Design the driving half of a floating-disc coupling for a servo motor's shaft. Measure from the face that meets the floating disc, plus toward the motor.

The floating disc is 35 mm across. It has an 11 mm slot, at least 5.5 deep, across its face, and its middle is open to 23 mm. The shaft is 14 h6 and reaches through to −10; from 15 on, toward the motor, it thickens to 15 mm. A key, 5 mm wide, lies between 0 and 14 and stands 2 mm proud of the shaft. The motor's seal and pilot begin at 17.

Peak torque is 1.91 N m, reversing many times a minute, so the hub must not rock on the key. It must also come off in the field without a puller. Oil mist and splashes reach it, and it gets no paint. One with every motor, 6000 a year.

Reversing torque would hammer a keyed hub with any play, so the hub grips the shaft and keeps the key as a safeguard. A 1 mm slit runs through the keyway, and an M4 screw across it closes the bore. The keyway is 5.2 wide on a key of 5, so the jaws reach the shaft before they pinch the key. Loosening one screw frees the hub.

The body is 35 across and 15 long, which covers the key and ends 2 mm before the seal. The screw sits 13 from the axis, outside the keyway, with its head seated in a 7.5 mm counterbore. The head's outer corner still stands 1.8 mm beyond the body and sweeps a circle of 38.6 mm, so a guard or housing round the coupling needs a bore of at least 40.

The tenon is 11 wide and 5.5 high, at right angles to the slit, and bored to 23 around the shaft's end. Its two lands share the peak: 1.91 N m over 27 mm is 71 N each.

Stainless 303 needs no coating and machines well. It is turned from bar, broached, then milled.

CAD program (build123d, mm):

```python
"""Coupling hub."""

from build123d import *

LEAD = 0.5  # lead-in chamfers
M4 = 4
M4_CLEAR = 4.5
SHAFT_D = 14
KEY_W = 5
KEYWAY_DEPTH = 2.3
HUB_D = 35
HUB_L = 15
HUB_CHAMFER = 0.3
TENON_W, TENON_H, TENON_BORE, SLIT_W = 11, 5.5, 23, 1
CLAMP_X, CLAMP_HEIGHT, CLAMP_SEAT, CLAMP_CBORE = 13, 7, 6, 7.5
HUB_KEYWAY_W = KEY_W + 0.2  # the slit runs through it, and the jaws close by 0.1 at most before they grip the shaft


def annulus(outside, bore):
    with BuildSketch() as ring:
        Circle(outside / 2)
        Circle(bore / 2, mode=Mode.SUBTRACT)
    return ring.sketch


def rims(part, diameter, *heights):
    """Round edges of that diameter about the axis, at those heights."""
    return [e for e in part.edges().filter_by(GeomType.CIRCLE) if abs(2 * e.radius - diameter) < 1e-3 and any(abs(e.center().Z - z) < 1e-3 for z in heights)]


UP = (Align.CENTER, Align.CENTER, Align.MIN)
DOWN = (Align.CENTER, Align.CENTER, Align.MAX)
OUT = (Align.MIN, Align.CENTER)

with BuildPart() as hub:
    with BuildSketch(Plane.XY.offset(-TENON_H)):
        add(annulus(HUB_D, SHAFT_D))
    extrude(amount=TENON_H + HUB_L)
    chamfer(rims(hub, HUB_D, -TENON_H, HUB_L), HUB_CHAMFER)
    chamfer(rims(hub, SHAFT_D, HUB_L), LEAD)
    Cylinder(TENON_BORE / 2, TENON_H, align=DOWN, mode=Mode.SUBTRACT)
    with PolarLocations(TENON_W / 2, 2):
        Box(HUB_D, HUB_D, TENON_H, align=(Align.MIN, Align.CENTER, Align.MAX), mode=Mode.SUBTRACT)
    with BuildSketch(Plane.XY.offset(-TENON_H)):
        Rectangle(SHAFT_D / 2 + KEYWAY_DEPTH, HUB_KEYWAY_W, align=OUT)
        Rectangle(HUB_D, SLIT_W, align=OUT)
    extrude(amount=TENON_H + HUB_L, mode=Mode.SUBTRACT)
    with Locations(Plane.XZ), Locations((CLAMP_X, CLAMP_HEIGHT)):
        Cylinder(M4 / 2, HUB_D, mode=Mode.SUBTRACT)
        Cylinder(M4_CLEAR / 2, HUB_D, align=UP, mode=Mode.SUBTRACT)
        with Locations((0, 0, CLAMP_SEAT)):
            Cylinder(CLAMP_CBORE / 2, HUB_D, align=UP, mode=Mode.SUBTRACT)

result = hub.part
```
